- Fairs the rear of a flooded thruster motor and covers its turning shaft end.
- Datum: shaft axis and the rear face of the motor's housing.
- Housing Ø35, stepped down to Ø32 over its last 2 mm.
- Two M3 x 16 screws on Ø22 hold the motor: they pass through this part and 4 mm of housing, and need about 6 mm of thread in the motor.
- Shaft and its Ø10 collar turn on the axis and reach 4 mm behind datum. The collar's M3 set screw turns with them and stands 0.5 mm out of it.
- Cable Ø4.5 leaves straight aft, 10.5 off axis, a quarter turn from the screws.
- The shaft's rear bush is lubricated by lake water, which must be able to flow.
- Fresh water, up to 4,200 rpm inside. 100 a year.

The wake needs a smooth end, and the shaft needs a cover that still lets water through. I print it in sintered PA12, since a mould wouldn't pay for a hundred a year.

The outside is half an ellipse, 35 mm across and 20 mm long. A 1.8 mm skirt slips over the housing's step and centres it.

Inside, a Ø13 pocket 10 mm deep leaves 1.5 mm round the collar, 0.8 mm past the corners of its set screw, and 6 mm behind the shaft. A 4 mm hole at the tip opens into it, so water that has passed the bush can leave.

The motor's own screws hold the cone, so it needs none of its own. Their heads sit 6 mm from the joint: 6 mm of cone and 4 of housing leave the 6 mm of thread wanted. The 6.4 mm wells over them let the key in. The cable has a straight 5 mm hole, 1.5 mm of wall away from the pocket.

CAD program (CadQuery, mm):

```python
"""Tail cone. z runs aft along the shaft; the rear face of the motor's housing is at z = 60."""

import math
import cadquery as cq

PLAY = 0.5
MOTOR_SCREW_R = 11
LEAD_R = 10.5
HUB_R, HUB_END, TAIL_END, SCREW_SEAT, COLLAR_ROOM = 17.5, 60, 80, 6, (6.5, 10)
MOTOR_CABLE = 4.5
CLEAR = {2: 2.4, 3: 3.4, 4: 4.5, 5: 5.5}


def polar(r, bearing):
    return r * math.cos(math.radians(bearing)), r * math.sin(math.radians(bearing))


def circle_of(r, count, start=0, centre=(0, 0)):
    return [tuple(c + v for c, v in zip(centre, polar(r, start + 360 * k / count))) for k in range(count)]


MOTOR_SCREWS = circle_of(MOTOR_SCREW_R, 2, 90)


def bore(points, r, base, depth):
    """Round cutters of radius r, rising from z = base."""
    return cq.Workplane("XY", origin=(0, 0, base)).pushPoints(points).circle(r).extrude(depth)


# Half the section: an elliptical nose with a thin skirt around the housing
skirt_r = HUB_R - 1.5 + PLAY / 2
part = (
    cq.Workplane("XZ")
    .moveTo(0, HUB_END)
    .lineTo(skirt_r, HUB_END)
    .lineTo(skirt_r, HUB_END - 1.8)
    .lineTo(HUB_R, HUB_END - 1.8)
    .lineTo(HUB_R, HUB_END)
    .ellipseArc(HUB_R, TAIL_END - HUB_END, 0, 90)
    .close()
    .revolve(360, (0, 0, 0), (0, 1, 0))
)

result = (
    part
    .cut(bore([(0, 0)], COLLAR_ROOM[0], HUB_END, COLLAR_ROOM[1]))
    .cut(bore([(LEAD_R, 0)], MOTOR_CABLE / 2 + PLAY / 2, HUB_END, TAIL_END - HUB_END))
    .cut(bore(MOTOR_SCREWS, CLEAR[3] / 2, HUB_END, SCREW_SEAT))
    .cut(bore(MOTOR_SCREWS, 3.2, HUB_END + SCREW_SEAT, TAIL_END - HUB_END))
    # Water flushes the rear bush and leaves by the tip
    .cut(bore([(0, 0)], 2, HUB_END, TAIL_END - HUB_END + 1))
)
```
